This member closes one side of a field robot's roof frame. It fits between the front and rear rails, whose facing sides are 1,610 mm apart and which are 45 mm high, and its top and underside lie flush with theirs. Two cross members, 45 mm wide and 45 high, butt against its inner face, centred 267.5 and 1,342.5 mm from its front end. A solar panel's edge is bonded on top with tape 8 mm wide, which lies 18 to 26 mm inboard of the rail's outer face and needs flat metal under it. When a drive wheel pulls at its peak, about 190 N m bends the rail in the vertical plane at the front cross member. The joints are permanent, and the robot lives outdoors. We need 40 a year.

A straight member with flat faces asks for nothing more than tube cut to length. I take rectangular 6063-T6 tube, 45 high to match the rails, sawn to 1,610.

The tape sets the width. Its inner edge lies 26 mm from the outer face, and the tube's corner radius is 4, so 30 mm is the narrowest tube that keeps the whole tape on the flat.

With a 3 mm wall the section modulus is about 4,600 mm³, so 190 N m gives some 41 MPa. I want that low, because the rail is welded to its neighbours and 6063 softens beside a seam.

Welding also closes both ends. A 4 mm hole in the underside, at mid-length, lets out the hot air, and later the liquid of the pretreatment before coating.

The model, in OpenSCAD:

```openscad
// Side rail. The origin is at mid-length, in the middle of the underside; x runs along the rail, z up.

$fn = 96;

ROOF_L = 1700;
PROFILE = 45;
SIDE_W = 30;
SIDE_WALL = 3;
SIDE_R = 4;
SIDE_L = ROOF_L - 2 * PROFILE;
VENT_D = 4; // lets the weld's air and the pretreatment out
eps = 0.01;

module rounded_rectangle(width, height, radius) {
    offset(r = radius)
        square([width - 2 * radius, height - 2 * radius], center = true);
}

module tube_section(width, height, wall, radius) {
    difference() {
        rounded_rectangle(width, height, radius);
        rounded_rectangle(width - 2 * wall, height - 2 * wall, radius - wall);
    }
}

module rail() {
    difference() {
        translate([0, 0, PROFILE / 2])
            rotate([90, 0, 90])
                linear_extrude(height = SIDE_L, center = true)
                    tube_section(SIDE_W, PROFILE, SIDE_WALL, SIDE_R);
        translate([0, 0, -eps])
            cylinder(d = VENT_D, h = 2 * SIDE_WALL + eps);
    }
}

rail();
```
